The switching lever of a circuit breaker is a steel U that rocks through 36° between two frame plates, and needs a pivot at each leg. Measured outward from the breaker's centre plane, a main spring sweeps out to 9.95 mm, the lever's leg lies from 10.2 to 11.4 mm, the frame plate from 11.5 to 12.7 mm, and the case wall begins at 13.6 mm. The springs and a hard push on the handle load each pivot with up to 125 N across its axis. It must last 8,000 operations with grease applied once. Two go into every breaker, so 400,000 a year.

A through pin would cross the path of the springs, so each leg gets its own short stud, fixed in the frame plate.

The journal is 2.6 mm in diameter and 1.3 mm long. It ends flush with the leg's inner face, 0.25 mm clear of the spring. It needs no inner head, because the lever cannot move sideways between the two frames.

A 2 mm tail passes through the frame and is riveted outside to a head 2.8 mm wide and 0.5 mm high, which leaves 0.4 mm to the case wall. The step between the diameters seats on the frame.

With 125 N at the middle of the leg, 0.7 mm from the frame, the tail bends with 88 N·mm, or about 110 MPa, which is low for this steel.

Cold heading forms the step without waste at 400,000 a year. 16MnCr5 allows a hardened journal against wear and a soft tail for the riveting.

The model, in build123d:

```python
"""Lever stud."""

from build123d import *

PIN = 3
UPSET = 1.4
HEAD_H = 0.5
STUD_D = 2.6
STUD_TAIL = 2
GROOVE_D = 2.6
FRAME_T = 1.2
LEVER_X = 10.2
FRAME_X = 11.5
CUT = Mode.SUBTRACT


def disc(d, centre=(0, 0)):
    with BuildSketch() as sketch, Locations(centre):
        Circle(d / 2)
    return sketch.face()


def across(face, x0, x1, mode=Mode.ADD):
    """Extrudes a (y, z) outline from x0 to x1."""
    add(extrude(Plane.YZ.offset(x0) * face, x1 - x0, mode=Mode.PRIVATE), mode=mode)


FRAME_OUT = FRAME_X + FRAME_T
LEVER_STUD = [(STUD_D, LEVER_X, FRAME_X), (STUD_TAIL, FRAME_X, FRAME_OUT)]
steps = LEVER_STUD
heads = [1]
grooves = ()

with BuildPart() as part:
    for d, x0, x1 in steps:
        across(disc(d), x0, x1)
    for s in heads:
        across(disc(UPSET * d), s * x1, s * (x1 + HEAD_H))
    for groove in grooves:
        across(disc(2 * PIN) - disc(GROOVE_D), *groove, CUT)

result = part.part
```
